A sensor head on two posts needs its front and underside closed, on 200 trucks a year. From the truck's centreline (x), fork heel (y) and floor (z), the head's shell is open in front at y = -264, ends at a lid at y = -162, is 662 mm wide inside and has its roof's underside at z = 1,564 with 20 mm corners; the posts enter from below at x = ±293 to ±323, y = -240 to -170. A camera mount of about 0.6 kg screws on with M4 at x = ±18, z = 1,521 and sends a lead, whose plug needs a 16 mm way, through between them, while a range sensor, 40 × 14 mm at its nose with M4 screws 54 mm apart, must look down and forward at 30° from the vertical, and two M5 screws under the roof at x = ±17, y = -213 have to be reached from below.

The range sensor's angle shapes this piece: an underside that slopes 30° down to the rear lets the sensor sit flat on the sheet, with no bracket. Front and underside are then one laser-cut blank of 2 mm DC01 with a single bend, at z = 1,396.

It is 661.6 mm wide, so it drops into the shell with 0.2 mm a side for welding, and its top corners follow the shell's. Slots 32 mm wide, open at the rear edge, pass the posts with 1 mm on each side.

The sensor's window is 41 × 15 mm and lies right under the two roof screws. They are 34 mm apart, so a straight key reaches both before the sensor goes in. The camera mount gets two 4.5 mm holes, and a 16 mm hole for its lead.

A slot of 4 × 50 mm at x = 58 is meant as a drain, but it lies along the slope and ends 32 mm short of the rear edge, so most water runs past it. That water leaves at the rear edge, which stops 0.5 mm short of the lid, and through the posts' slots, so the drain isn't needed and should be left out of the blank.

CAD program (OpenSCAD, mm):

```openscad
// Head front. Front and sloping underside, notched for the posts.

$fn = 96;

HALF = 333;  // half the body's width
FRONT_Y = -378;
GAP = 0.2;  // fit-up of welded plates
SHEET = 2;  // covers
SIDE_X = 278;
SIDE_T = 15;
SIDE_OUT = SIDE_X + SIDE_T;
POST_W = 30;
POST_DEEP = 70;
POST_Y = -205;
POST_X = SIDE_OUT + POST_W / 2;
HEAD_Y = [-264, -162];
HEAD_TOP = 1566;
HEAD_CHIN = 1396;
HEAD_SLOPE = 30;
HEAD_R = 22;
HEAD_MID = (HEAD_Y[0] + HEAD_Y[1]) / 2;
HEAD_LOW = HEAD_CHIN - (HEAD_Y[1] - HEAD_Y[0]) * tan(HEAD_SLOPE);
CAMERA_WAY_Z = 1521;
CAMERA_WAY_D = 16;
CRADLE_SCREWS = [[-18, CAMERA_WAY_Z], [18, CAMERA_WAY_Z]];
RANGE_SIZE = [40, 14];
RANGE_HOLES = 54;
DRAIN_X = 58;
CLEAR_4 = 4.5;  // clearance hole
SIDES = [-1, 1];
eps = 0.01;

x = HALF - SHEET - GAP;
top = HEAD_TOP - SHEET - GAP;
end = [HEAD_Y[1] - 1.5, HEAD_LOW + 1.5 * tan(HEAD_SLOPE)];
reach = (HEAD_MID - POST_Y + POST_DEEP / 2 + 2) / cos(HEAD_SLOPE);

function arc(centre, r, from, to, steps = 16) =
    [for (i = [0 : steps]) let (a = from + (to - from) * i / steps) centre + r * [cos(a), sin(a)]];

// The section of the bent sheet, with y and z as its axes.
module section() {
    inside = SHEET;  // bend radius
    outside = inside + SHEET;
    turn = 90 - HEAD_SLOPE;
    centre = [HEAD_Y[0] + outside, HEAD_CHIN + outside * tan(turn / 2)];
    polygon(concat(
        [[HEAD_Y[0], HEAD_TOP]],
        arc(centre, outside, 180, 180 + turn),
        [end, end + SHEET * [sin(HEAD_SLOPE), cos(HEAD_SLOPE)]],
        arc(centre, inside, 180 + turn, 180),
        [[HEAD_Y[0] + SHEET, HEAD_TOP]]
    ));
}

// The front view, rounded at the top.
module front() {
    r = HEAD_R - SHEET;
    hull() {
        translate([-x, HEAD_LOW]) square([2 * x, 1]);
        for (s = SIDES) translate([s * (x - r), top - r]) circle(r);
    }
}

// The plane with x and z as its axes; it faces -y.
module facing(y) {
    translate([0, y, 0]) rotate([90, 0, 0]) children();
}

// The underside; it faces down and forward.
module chin() {
    translate([0, HEAD_MID, (HEAD_CHIN + HEAD_LOW) / 2])
        rotate([180 - HEAD_SLOPE, 0, 0]) children();
}

// Cuts an outline through the sheet, from its inner face.
module through() {
    translate([0, 0, -eps]) linear_extrude(SHEET + 2 * eps) children();
}

module rounded(w, h, r) {
    offset(r) square([w - 2 * r, h - 2 * r], center = true);
}

difference() {
    intersection() {
        rotate([90, 0, 90]) linear_extrude(2 * HALF, center = true) section();
        facing(0) linear_extrude(-FRONT_Y) front();
    }

    chin() translate([0, 0, -SHEET]) through() {
        for (s = SIDES) translate([s * POST_X, reach - 60]) rounded(POST_W + 2, 120, 2);
        rounded(RANGE_SIZE[0] + 1, RANGE_SIZE[1] + 1, 3);
        translate([DRAIN_X, 0]) rounded(4, 50, 1.5);
        for (s = SIDES) translate([s * RANGE_HOLES / 2, 0]) circle(d = CLEAR_4);
    }

    facing(HEAD_Y[0] + SHEET) through() {
        for (p = CRADLE_SCREWS) translate(p) circle(d = CLEAR_4);
        translate([0, CAMERA_WAY_Z]) circle(d = CAMERA_WAY_D);
    }
}
```
